A fogging robot's output is set by a rotary potentiometer on its white front wall, and this part carries the potentiometer and gives the control a dark field. The wall has a recess of 128.4 x 88.4 mm with 3.2 mm corners, 1.2 mm deep, with a 44 mm hole in the middle for the potentiometer's body; the potentiometer has an M7 bush 6.5 mm long with a 2 mm nut, and a locating lug 2.6 mm across and 1.8 mm long, 8 mm to one side of the shaft. Users may turn against the end stop with 0.5 N m and wipe the front with disinfectant; a year's need is 1,000.

With the recess given, what remains to choose is the material and the thickness. Black acrylic sheet is coloured right through, so wiping cannot wear the colour off, and the laser leaves a clean edge without a tool. But it also leaves that edge in tension, and the alcohol in many disinfectants cracks acrylic in tension, first at the two holes. The cut panels must therefore be annealed, two hours at 80 °C with slow cooling, before they are bonded or meet disinfectant. Annealing does not take away the load of nut and knob, so a panel with its potentiometer tightened must still be tried with the disinfectants in use before the year's 1,000 are cut.

The lug settles the thickness. It is 1.8 mm long, and in a 2 mm sheet it stays just under the front face. The bush still has 4.5 mm in front for its 2 mm nut.

At 0.5 N m the lug presses on its hole with 0.5/0.008 = 62 N. Over 2.6 x 1.8 mm that is 13 MPa, which acrylic stands, so the potentiometer cannot turn with the knob.

The sheet measures 128 x 88 mm with 3 mm corners, 0.2 mm smaller than the recess on each side, and stands 0.8 mm proud. The holes are 7.3 mm for the bush and 3 mm for the lug. There are no screw holes: the broad ledge around the 44 mm opening is enough for bonding.

The model, in FreeCAD:

```python
"""Knob panel."""

import FreeCAD as App
import Part
from FreeCAD import Vector

PANE_T = 2
PANEL_W = 128
PANEL_H = 88

panel = Part.makeBox(PANEL_W, PANEL_H, PANE_T, Vector(-PANEL_W / 2, -PANEL_H / 2, 0))
panel = panel.makeFillet(3, [e for e in panel.Edges if e.BoundBox.ZLength > PANE_T / 2])
panel = panel.cut(Part.makeCylinder(7.3 / 2, PANE_T))
panel = panel.cut(Part.makeCylinder(3 / 2, PANE_T, Vector(-8, 0, 0)))  # takes the potentiometer's locating lug

result = panel
Part.show(result)
```
